Seal between a freezing vial's screw cap and its tube. Depths are measured down from the cap's flange face.

- Sits on the cap's neck, 10.8 mm across. A groove in the neck, 10.1 mm across, runs from 0.4 to 1.0 mm deep.
- Goes on by machine over a 10.8 mm thread, and must stay on the cap at every opening, without glue.
- The tube's rim spans 11 to 12.4 mm in diameter and slopes down inward by 25 degrees. Its middle is 1.1 mm deep with the cap tight, 1.0 mm when overtightened.
- Must not bulge past 12.6 mm.
- Holds 95 kPa, wet or dry.
- Closed at room temperature, then stored in nitrogen vapour, down to -196 °C, never in the liquid, which could seep in and burst the vial on thawing; also autoclaved loose at 121 °C. Touches DMSO and water.
- Yearly need: 10 million.

Silicone of 60 Shore A stands the autoclave and DMSO, and stretches over the thread. It hardens in deep cold, but by then it is already squeezed into place.

At 1.4 mm thick, the ring is squeezed by 21% when tight and 29% when overtightened. Rubber keeps its volume, so it must start narrow: 11.8 mm across when free becomes about 12.4 mm when tight and 12.5 mm at the limit. The 10.5 mm bore stretches by 3% on the neck.

A bead 0.5 mm thick, with a 9.8 mm bore, drops into the 0.6 mm groove and keeps the ring on the cap. It sits at mid height, so the ring works either way up and the machine need not sort it. Edges are rounded to 0.15 mm. The mould parts and gates at mid height on the outer edge, which keeps flash off both sealing faces.

The part in FreeCAD (millimetres):

```python
"""Sealing ring."""

import FreeCAD as App
import Part
from FreeCAD import Vector

RING_D, RING_R = 11.8, 0.15
RING_BORE = 10.5  # stretched by 3% on the neck
RING_T = 1.4
BEAD_BORE, BEAD_T = 9.8, 0.5  # lies in the neck's groove and keeps the ring on the cap

ring = Part.makeCylinder(RING_D / 2, RING_T)
ring = ring.cut(Part.makeCylinder(BEAD_BORE / 2, RING_T))

# the wider bore below and above the bead
step = (RING_T - BEAD_T) / 2
for z in (0, RING_T - step):
    ring = ring.cut(Part.makeCylinder(RING_BORE / 2, step, Vector(0, 0, z)))

# all round edges but the inner corners between bead and bore
edges = [
    e
    for e in ring.Edges
    if isinstance(e.Curve, Part.Circle)
    and (
        abs(e.Curve.Center.z - RING_T / 2) > RING_T / 2 - 0.01
        or abs(e.Curve.Radius - BEAD_BORE / 2) < 0.01
    )
]
ring = ring.makeFillet(RING_R, edges)

result = ring
Part.show(result)
```
